Design the cover over a motor's cooling fan. It lets air in at the top, turns it down over the housing's fins, and keeps fingers out.

Measure from the housing's upper end face. The fan is 112 mm across and spans +23 to +46 mm, turning at 3,420 rpm. Seven fins a side, 1.8 mm thick at the tips, end at −2 mm. Their tips lie 68, 67.5, 66.5 and 64.5 mm from the axis, at 0, 12.2, 24.4 and 36.6 mm off the side's middle. The cover should just lap them. In the four corners beyond the fins, the end shield has webs from 0 to +3 mm, which reach to 3 mm from the cover's inside. Two arms, front and back, have flat ends 66.25 mm from the axis with an M4 thread at +17 mm; the screws have 7.6 mm washers.

A 12 mm test finger must not pass. The top may reach +54 mm. Coolant splashes it daily. We need 10,000 a year.

This is a shallow box with one open side, so I draw it from 0.8 mm mild steel and paint it against the coolant.

The plan is a square 139 mm across with sides bulged to a 180 mm radius. That follows the fin tips and leaves less than 1 mm over them, so the air goes between the fins. The gaps between them are 10.4 mm, too narrow for the finger, and the end shield's webs shut the corners, which the cover alone leaves open. The lower edge is at −4 mm and laps the fins by 2 mm.

The top has 138 square holes of 5.5 mm, which a finger cannot enter, with about 41 cm² open in all. The webs are at least 1.7 mm, twice the sheet, so the punches do not tear them. A raised crown, 4.5 mm high, stiffens the pierced area and keeps it off the fan.

At each screw the wall is sunk by 2.4 mm. This gives the washer a flat seat on a curved side, and brings the sheet in to the arm.

The model, in CadQuery:

```python
"""Fan cover. Its lower edge lies at z = 0, which is -4 mm in the brief; COVER_Z and COVER_SCREW_Z are heights above the pump's lower end."""

from math import acos, atan2, cos, degrees, radians, sin, sqrt, tan
import cadquery as cq

COVER_Z, COVER_W, COVER_SIDE_R, COVER_CORNER_R, COVER_H, COVER_EDGE_R, COVER_T = 497, 139, 180, 36, 53, 8, 0.8
CROWN_D, CROWN_FLAT, CROWN_H, COVER_SCREW_Z = 119, 105, 4.5, 518
DIMPLE_D, DIMPLE_TAIL, DIMPLE_H, DIMPLE_DRAFT = 9, 6.5, 2.4, 40  # the floor of the teardrop round each screw, its depth and its flank
AIR_HOLE, AIR_CORNER, AIR_RINGS = 5.5, 0.8, [(11 + 7.5 * k, 8 + 6 * k) for k in range(6)]  # square holes; radius and holes of each ring


def polar(r, angle):
    return r * cos(radians(angle)), r * sin(radians(angle))


def outline(points):
    """A sketch through the points; a third number rounds that corner."""
    shape = cq.Sketch().polygon([p[:2] for p in [*points, points[0]]])
    for x, y, r in (p for p in points if len(p) == 3):
        shape = shape.reset().vertices(cq.selectors.NearestToPointSelector((x, y, 0))).fillet(r)
    return shape.reset()


def turn_at(a, b, c):
    """Degrees by which the line a, b, c turns left at b."""
    return (degrees(atan2(c[1] - b[1], c[0] - b[0]) - atan2(b[1] - a[1], b[0] - a[0])) + 180) % 360 - 180


def beside(line, t):
    """The other face of a sheet, t to the left of the line."""
    other = []
    for k, p in enumerate(line):
        a, b = (line[k - 1], p) if k else line[:2]
        turn = turn_at(a, p, line[k + 1]) if 0 < k < len(line) - 1 else 0
        dx, dy = polar(t / cos(radians(turn / 2)), degrees(atan2(b[1] - a[1], b[0] - a[0])) + 90 + turn / 2)
        other.append((p[0] + dx, p[1] + dy, *(r - t if turn > 0 else r + t for r in p[2:])))
    return other


def barrel_square(width, side_r, corner_r, bottom, height):
    """A square block with bulging sides."""
    w, d = width / 2, side_r - width / 2
    c = (sqrt(2 * side_r**2 - d**2) - d) / 2  # where two sides meet
    return (
        cq.Workplane("XY", origin=(0, 0, bottom))
        .moveTo(-c, -c)
        .threePointArc((0, -w), (c, -c))
        .threePointArc((w, 0), (c, c))
        .threePointArc((0, w), (-c, c))
        .threePointArc((-w, 0), (-c, -c))
        .close()
        .extrude(height)
        .edges("|Z")
        .fillet(corner_r)
    )


def cover_form(inset, bottom=0):
    """The solid under the cover's outer face, or under a face that lies inset from it."""
    crown = [(CROWN_D / 2 + 0.5, COVER_H), (CROWN_D / 2 - 1.5, COVER_H, 2.4), (CROWN_FLAT / 2, COVER_H + CROWN_H, 3.2), (0, COVER_H + CROWN_H)]
    crown = beside(crown, inset)
    profile = outline([*crown, (0, COVER_H - 3), (crown[0][0], COVER_H - 3)])
    return (
        barrel_square(COVER_W - 2 * inset, COVER_SIDE_R - inset, COVER_CORNER_R - inset, bottom, COVER_H - inset - bottom)
        .faces(">Z")
        .edges()
        .fillet(COVER_EDGE_R - inset)
        .union(cq.Workplane("XZ").placeSketch(profile).revolve(360, (0, 0, 0), (0, 1, 0)))
    )


COVER_SEATS = [
    cq.Plane(origin=(0, s * (DIMPLE_H - COVER_W / 2), COVER_SCREW_Z - COVER_Z), xDir=(s, 0, 0), normal=(0, -s, 0))
    for s in (1, -1)
]


def teardrop(grow, z):
    """The floor of a dimple, grown all round, at height z."""
    r, tip = DIMPLE_D / 2 + grow, 1 + grow
    side = degrees(acos((r - tip) / DIMPLE_TAIL))
    (x, y), (u, v) = polar(r, 90 - side), polar(tip, 90 - side)
    return (
        cq.Workplane("XY", origin=(0, 0, z))
        .moveTo(x, y)
        .threePointArc((0, -r), (-x, y))
        .lineTo(-u, DIMPLE_TAIL + v)
        .threePointArc((0, DIMPLE_TAIL + tip), (u, DIMPLE_TAIL + v))
        .close()
        .val()
    )


def dimpled_form(inset, bottom=0):
    grow, deep = inset * tan(radians(45 - DIMPLE_DRAFT / 2)), DIMPLE_H + 2
    flank = cq.Solid.makeLoft([teardrop(grow, -inset), teardrop(grow + deep * tan(radians(DIMPLE_DRAFT)), deep - inset)])
    dimple = cq.Workplane(obj=flank).faces("<Z").edges().fillet(COVER_T + inset)
    form = cover_form(inset, bottom)
    for seat in COVER_SEATS:
        form = form.cut(cq.Workplane(obj=dimple.val().moved(seat.location)))
    # the rims of the dimples, the only edges this far out
    return form.edges().filter(lambda e: abs(e.Center().y) > COVER_W / 2 - inset - 0.5).fillet(2 * COVER_T - inset)


cover = dimpled_form(0).cut(dimpled_form(COVER_T, -1))

for r, count in AIR_RINGS:
    air_holes = (
        cq.Workplane("XY", origin=(0, 0, COVER_H + CROWN_H))
        .polarArray(r, 90, 360, count)
        .rect(AIR_HOLE, AIR_HOLE)
        .extrude(-2)
        .edges("|Z")
        .fillet(AIR_CORNER)
    )
    cover = cover.cut(air_holes)

for seat in COVER_SEATS:
    cover = cover.cut(cq.Workplane(seat).circle(4.5 / 2).extrude(-(DIMPLE_H + 1)))

result = cover
```
